- Shuts the connection box on the rear end of a small servo motor. The robot has three such motors, so 1,200 lids are needed a year.
- Datum: motor axis in the box's flat end face, x toward the box's overhang.
- Box outline: x from −34 to 62 mm, y ±34 mm. Corners are cut off by 7 mm at the rear and 14 mm at the overhang.
- M4 threads, 10 mm deep, at (−27, 0), (55, 0), (8, 27) and (8, −27).
- It also covers four 10 mm passages on a 70 mm circle, through which a driver reaches the motor's mounting screws. The lid therefore comes off whenever a motor is changed.
- No load but knocks. Spatter, dust and splashes must stay out; the joint gets liquid sealant.

A lid that is removed at every motor change and sealed with liquid sealant has to stay flat, so it is a solid plate and not a thin pressing. It is milled from 6061-T6, which is light and needs no tooling for this simple outline.

The outline repeats the box's, 96 × 68 mm, with the corners rounded to 4 mm so that nothing catches. Thickness is 7 mm: the counterbores take 4 mm, which sinks the M4 heads flush, and 3 mm stays under them. Flush heads keep out of the way of hoses and spatter.

The underside is plain, so it covers the four driver passages without any further feature. A round pad, 19 mm across and 2 mm high, stands on the motor axis.

The part in CadQuery (millimetres):

```python
"""Wrist motor lid."""

import cadquery as cq

CLEAR = {3: 3.4, 4: 4.5, 5: 5.5, 6: 6.6, 8: 9, 10: 11}  # clearance holes, ISO 273
SINK = {4: 8, 5: 10, 6: 11, 8: 16, 10: 18}  # counterbores
WRIST_FRAME = (64, 8, 70, 5, 50, 68, 62, 30, 47)
LID = 7


def box_outline(frame):
    """Of a motor's connection box, which overhangs toward +x."""
    half, out = frame[5] / 2, frame[6]
    small, large = round(half / 5), round(half * 0.4)
    side = [(-half, half - small), (small - half, half), (out - large, half), (out, half - large)]
    return [(x, -y) for x, y in side] + side[::-1]


def lid_screws(frame):
    half = frame[5] / 2 - 7
    return [(-half, 0), (frame[6] - 7, 0), (8, half), (8, -half)]


def motor_lid(frame):
    return (
        cq.Workplane("XY")
        .polyline(box_outline(frame))
        .close()
        .extrude(LID)
        .edges("|Z")
        .fillet(round(frame[5] / 2 / 8))
        .workplane(offset=LID, origin=(0, 0, 0))
        .copyWorkplane(cq.Workplane("XY", origin=(0, 0, LID)))
        .circle(round(frame[0] * 0.3) / 2)
        .extrude(2)
        .copyWorkplane(cq.Workplane("XY", origin=(0, 0, LID)))
        .pushPoints(lid_screws(frame))
        .cboreHole(CLEAR[4], SINK[4], 4)
    )


result = motor_lid(WRIST_FRAME)
```
